Each side of a desk pedestal is a glued frame, and this piece closes it at the top. 480 are needed a year.

- It joins two stiles, 22 mm thick and 800 mm apart, which can be mortised 20.5 mm deep.
- Its top edge is level with the stiles' tops and carries the desk's upper section.
- Below it, a 60 mm wide upright meets it in the middle with a tongue 6 mm thick and 9.5 mm long. On either side a 6 mm panel enters it as far. All are centred in the frame's thickness.
- On the inner face, a strip 30 mm high is glued along it, flush with the top edge and set 4 mm into the face.
- Worst load: 1,000 N down, midway between a stile and the middle upright, 370 mm apart.
- Indoors, with seasonal damp.

Between its supports the rail is a short beam, and bending sets its depth. I take pine, 22 mm thick to finish flush with the stiles, and 65 mm deep.

The lower edge has a groove 6.2 mm wide and 10 mm deep for the panels and the middle upright. The inner face has a rebate 30 mm high and 4 mm deep for the strip. A full rectangle of 18 x 55 mm remains inside those cuts. The moment is 1,000 x 370 / 4 = 92,500 N·mm, and the stress at most 92,500 / (18 x 55² / 6) = 10.2 MPa, before the glued strip helps.

The tenons are 20 mm long and 6 mm thick. The groove runs out through them and leaves them 55 mm deep. They fit the groove's width, so one width of groove and mortise serves the frame. The rail is sawn from planed stock, then tenoned, grooved and rebated; every cut runs straight through.

The part in OpenSCAD (millimetres):

```openscad
// Top side rail, lying on its outer face: the top edge is at y = 0, and Y runs down to the lower edge.

$fn = 96;

DEPTH = 920;
STOCK = 22;  // thickness of the planed frame timber; all pine is dried to 9 % moisture
STILE_W = 60;
TOP_RAIL_W = 65;
PLY = 6;  // panels, and the tongues that share their grooves
PLAY = 0.2;  // across a glued joint
GROOVE_W = PLY + PLAY;
GROOVE_D = 10;
RAIL_TENON = 20;
RUNNER_H = 30;  // the runner is the strip on the inner face: its height,
HOUSING_D = 4;  // and how far it is set in
SIDE_RAIL_L = DEPTH - 2 * STILE_W;

width = TOP_RAIL_W;
rebate_from = 0;
eps = 0.01;

// A box centred in X only.
module low_box(size) {
    translate([-size[0] / 2, 0, 0])
        cube(size);
}

// The rail between its shoulders, with a tenon on each end.
module rail() {
    low_box([SIDE_RAIL_L, width, STOCK]);
    translate([0, 0, (STOCK - PLY) / 2])
        low_box([SIDE_RAIL_L + 2 * RAIL_TENON, width, PLY]);
}

// The groove in the lower edge, for the panels and the upright's tongue.
module groove() {
    translate([0, width, STOCK / 2])
        cube([DEPTH, 2 * GROOVE_D, GROOVE_W], center = true);
}

// The rebate in the inner face, from the top edge down.
module trench() {  // takes a runner
    translate([0, rebate_from - eps, STOCK - HOUSING_D])
        low_box([DEPTH, RUNNER_H + eps, HOUSING_D + eps]);
}

difference() {
    rail();
    groove();
    trench();
}
```
